Here is the bracket that hangs a welding head on a robot's tool flange. Cost matters; we make 300 a year.

Origin: centre of the flange face, z pointing back to the robot. The flange has a 31.5 mm recess 6 mm deep, four M6 threads on a 50 mm circle at 45°, and a 6 mm dowel at (0, −25).

The head's flat back lies in the plane y = −104, facing the flange axis, below z = −24. It has M6 threads at x = −9 and 53, z = −45 and −92, and two 5 mm dowels at the same x, z = −68.5. A replaced head must come back to the same place.

A hose support bolts on top with two M6 screws at (±10, −83). Nothing else may stand above z = 0 outside the recess. The head weighs 6 kg, with its centre about 140 mm from the flange axis.

The two mounting faces are square to each other, so I start from 140 × 120 × 16 mm angle in 6061-T6. A solid block would mostly become chips.

A length of 87 mm covers all the screws. The upper leg is milled down to 13 mm, leaving a 3 mm high spigot, 31.46 mm across, that centres in the flange's recess. The other leg stays 16 mm thick.

The head's weight gives 6 × 9.81 × 0.14 = 8.2 N m. On a section of 87 × 13 mm that is 3.4 MPa, so the thickness serves stiffness and thread length.

One head dowel fits a reamed hole and places the head. The other fits a slot that points at the first, with 2 mm of travel, and sets only the angle; two tight holes would fight over their spacing. The support's M6 threads go right through the upper leg.

The part in build123d (millimetres):

```python
"""Tool bracket."""

import math
from collections import namedtuple
from build123d import *

PITCH = {3: 0.5, 4: 0.7, 5: 0.8, 6: 1, 8: 1.25, 10: 1.5, 12: 1.75, 16: 2}
CLEARANCE = {3: 3.4, 4: 4.5, 5: 5.5, 6: 6.6, 8: 9, 10: 11, 12: 14, 16: 17.5}
LEAD_IN = 0.5
SLIP = 0.04
DOWEL_PLAY = 2
RIGHT = (1, 0, 0)
BACK = (0, 1, 0)
FRONT = (0, -1, 0)
UP = (0, 0, 1)
ON_END = (Align.CENTER, Align.CENTER, Align.MIN)
Holes = namedtuple("Holes", "kind face spots d depth through seat pitch", defaults=(False, None, None))
Bore = namedtuple("Bore", "face d depth fit lead", defaults=(True, LEAD_IN))
Notch = namedtuple("Notch", "face angle r out depth")
GAUGE_D = 6  # width of a notch; this part has none


def face(origin, out):
    """A face through origin that looks along out; its own x is the part's x, or the part's y on side faces."""
    return Plane(origin, x_dir=BACK if out[0] else RIGHT, z_dir=out)


def circle_of(pcd, count, start=0):
    return [(pcd / 2 * math.cos(a), pcd / 2 * math.sin(a)) for a in (math.radians(start + k * 360 / count) for k in range(count))]


def tapped(on, spots, d, depth, through=False, pitch=None):
    return Holes("tap", on, spots, d, depth, through, None, pitch or PITCH[d])


def clear(on, spots, screw, depth, seat=None):
    """Through holes for screws; seat is a counterbore or spot face (across, deep)."""
    return Holes("drill", on, spots, CLEARANCE[screw], depth, True, seat)


def reamed(on, spots, d, depth, through=False):
    return Holes("ream", on, spots, d, depth, through)


def tap_drill(d, pitch):
    return math.ceil(round((d - pitch) * 10, 3)) / 10


def spots_on(on, spots):
    return [on.location * Pos(x, y) for x, y in spots]


def notch_cutter(notch):
    """A slot with a round end, from the rim of a face inward."""
    with BuildPart(mode=Mode.PRIVATE) as slot:
        with BuildSketch(Plane(notch.face.location * Rot(0, 0, notch.angle))):
            with Locations(((notch.r + notch.out) / 2, 0)):
                SlotCenterToCenter(notch.out - notch.r, GAUGE_D)
        extrude(amount=-notch.depth)
    return slot.part


def dowel_slot(holes, spot):
    """Of two dowels one stands in a hole, and the other in a slot that points at it and sets only the angle."""
    with BuildSketch(holes.face, mode=Mode.PRIVATE) as slot:
        with Locations(spot):
            SlotCenterToCenter(DOWEL_PLAY, holes.d)
    return slot.sketch.face()


def machine(*features):
    """Cuts bores, holes and notches into the part that is being built."""
    cutters = []
    for f in features:
        if isinstance(f, Notch):
            cutters.append(notch_cutter(f))
            continue
        if isinstance(f, Bore):
            r = f.d / 2
            line, places = [(r + f.lead, 0), *[(r, -f.lead)] * bool(f.lead), (r, -f.depth)], [f.face.location]
        else:
            r, places = f.d / 2, spots_on(f.face, f.spots)
            line = [(f.seat[0] / 2, 0), (f.seat[0] / 2, -f.seat[1]), (r, -f.seat[1])] if f.seat else [(r, 0)]
            line.append((r, -f.depth))
            if f.kind in ("tap", "ream") and not f.through:  # the drill goes deeper than tap or reamer
                pilot, more = (tap_drill(f.d, f.pitch) / 2, 2 * f.pitch) if f.kind == "tap" else (r - 0.1, 1)
                line += [(pilot, -f.depth), (pilot, -f.depth - more)]
        tip = r / math.tan(math.radians(59)) if getattr(f, "kind", None) == "sink" else 0
        cutter = Solid.revolve(half_section([(0, 0), *line, (0, line[-1][1] - tip)]), 360, Axis.Z)
        cutters += [cutter.moved(place) for place in places]
    add(cutters, mode=Mode.SUBTRACT)


def half_section(points):
    """The face that is revolved about z, from (radius, z); a third number rounds that corner."""
    shape = Face(Wire.make_polygon([(p[0], 0, p[1]) for p in points]))
    for p in points:
        if len(p) > 2:
            shape = shape.fillet_2d(p[2], [shape.vertices().sort_by_distance((p[0], 0, p[1]))[0]])
    return shape


FLANGE_RECESS = 31.5
FLANGE_SCREWS = circle_of(50, 4, 45)
FLANGE_DOWEL = [(0, 25)]
HEAD_SHIFT = (22, -38)  # origin of the head's own x and y, from the flange axis
HEAD_Y = (-136, -66)
BRACKET_X, BRACKET_Y, BRACKET_Z, BRACKET_WALL, BRACKET_BOSS = (-26, 61), (HEAD_Y[1] + HEAD_SHIFT[1], 36), -117, 16, 3  # cut from a 140 x 120 x 16 angle
HEAD_SCREWS = [(x, z) for x in (-31, 31) for z in (45, 92)]
HEAD_DOWEL, HEAD_DOWELS = (5, 16), [(x, 68.5) for x in (-31, 31)]
STAY_SCREWS = [(-32, -45), (-12, -45)]
BRACKET_DOWELS = [(x, -z) for x, z in HEAD_DOWELS]  # the second stands in a slot
BRACKET_HOLES = [clear(face((0, 0, 0), UP), FLANGE_SCREWS, 6, BRACKET_WALL - BRACKET_BOSS),
                 tapped(face((*HEAD_SHIFT, 0), UP), STAY_SCREWS, 6, BRACKET_WALL - BRACKET_BOSS, True),
                 reamed(face((0, 0, 0), UP), [(x, -y) for x, y in FLANGE_DOWEL], 6, BRACKET_WALL - BRACKET_BOSS, True),
                 clear(face((HEAD_SHIFT[0], BRACKET_Y[0], 0), FRONT), [(x, -z) for x, z in HEAD_SCREWS], 6, BRACKET_WALL),
                 reamed(face((HEAD_SHIFT[0], BRACKET_Y[0], 0), FRONT), BRACKET_DOWELS[:1], HEAD_DOWEL[0], BRACKET_WALL, True)]

with BuildPart() as bracket:
    (front, back), under = BRACKET_Y, BRACKET_BOSS - BRACKET_WALL
    with BuildSketch(Plane.YZ.offset(BRACKET_X[0])):
        Polygon((front, 0), (front, BRACKET_Z), (front + BRACKET_WALL, BRACKET_Z), (front + BRACKET_WALL, under), (back, under), (back, 0), align=None)
    extrude(amount=BRACKET_X[1] - BRACKET_X[0], dir=RIGHT)
    Cylinder((FLANGE_RECESS - SLIP) / 2, BRACKET_BOSS, align=ON_END)
    machine(*BRACKET_HOLES)
    extrude(dowel_slot(BRACKET_HOLES[-1], BRACKET_DOWELS[1]), amount=-BRACKET_WALL, mode=Mode.SUBTRACT)

result = bracket.part
```
